A robot's battery must not rattle or be dented in its steel holder. Design the cushion between them.

Two cushions are glued to the pack's front face and two to its rear face, centred 46 mm either side of the middle and 59 mm above the pack's underside. Each face is flat out to 71 mm from the middle and up to 72 mm; plugs and a handle fill the rear face below 29 mm. The rear strap that presses on the cushions covers heights from 47 to 71 mm. With the strap screwed home, the gap at each end is 3.3 mm.

The pack weighs 4.6 kg. A threshold can throw it against one end with 135 N. With 4,000 robots a year, that makes 16,000 cushions, used indoors.

Foam takes up the play and spreads the load. At 5 mm free thickness it is squeezed to 3.3 mm, about a third, so it keeps pressing when pack and holder vary by a few tenths.

The strap sets the height: 24 mm, all of it backed by steel. A length of 44 mm keeps the pad between 24 and 68 mm from the middle, inside the flat of the face. Two pads then share 135 N over about 2,070 mm², an extra 65 kPa at most, as the pads at the other end ease off. Soft packing foam would be crushed almost flat by that and leave the pack loose. So the pads are made of a firmer one: closed-cell EPDM foam, ASTM D1056 grade 2A2, which takes 35 to 63 kPa to squeeze by a quarter. Squeezed by a third, two new pads press with over 35 kPa, or 72 N. Foam stiffens as it is squeezed, so a throw takes at most half of its 135 N, 68 N, off the far end, and new pads keep the pack held at both. Squeezed for years, foam loses part of its force, and old pads may then let go at the far end in a hard throw. So if the strapped pack can be shifted by hand at a service, it gets new pads.

The corners have 5 mm radii, so they don't lift as easily as sharp ones when the pack slides in. The same pad serves all four places. At 16,000 a year it is stamped from sheet foam with a steel-rule die, which makes this outline in one stroke.

CAD program (CadQuery, mm):

```python
"""Battery pad."""

import cadquery as cq

PAD_T = 5  # closed-cell EPDM foam, ASTM D1056 grade 2A2; softer foam would leave the pack loose
PAD_SIZE = (44, 24)

result = (
    cq.Workplane("XY")
    .rect(*PAD_SIZE)
    .extrude(PAD_T)
    .edges("|Z")
    .fillet(5)
)
```
